In a robot joint, a plastic wear ring rubs on the next link and keeps dust out. Something behind it must press it forward and stop it from turning.

All diameters share the joint's axis; depths are from the housing's end face.

- Housing end face: flat cast aluminium, 148 mm bore, 160 mm outside.
- Wear ring: its back lies 1.4 mm in front of that face and is 158 mm across. Its sleeve, 147.5 mm across, enters the bore.
- The pressure must be light and even, and must survive small errors in the gap.
- The link turns against the ring at up to 120°/s; the ring and this part stand still on the housing.
- It is fitted by hand before the joint is closed.
- Dry, dusty air. 120 a year.

A closed-cell foam ring presses softly and blocks dust at the same time. Sheet 2 mm thick, squeezed into the 1.4 mm gap, is compressed by 30 %. An error of 0.2 mm in the gap still leaves it between 20 and 40 %, so the wear ring neither loses contact nor binds. Metal springs would need pockets and would leave the gap open to dust.

The bore is 148 mm, level with the housing's, so the wear ring's sleeve passes through. The outside is 158 mm, the same as the ring's back, so both stay 1 mm inside the joint's outline. That gives a band 5 mm wide all round.

Self-adhesive backing holds it to the housing while the joint is put together, and keeps it from creeping round when the turning link drags at the wear ring. Under the same force, foam grips the plastic harder than the link's metal does, so the wear ring stands still too. The ring is laser cut from sheet, since 120 a year don't justify a cutting die.

CAD program (CadQuery, mm):

```python
"""Large seam gasket."""

import cadquery as cq

GASKET = dict(t=2)
LARGE = dict(d=160, gear=dict(od=147))


def ring(od, bore, length):
    return cq.Workplane("XY").circle(od / 2).circle(bore / 2).extrude(length)


j = LARGE

result = ring(j["d"] - 2, j["gear"]["od"] + 1, GASKET["t"])
```
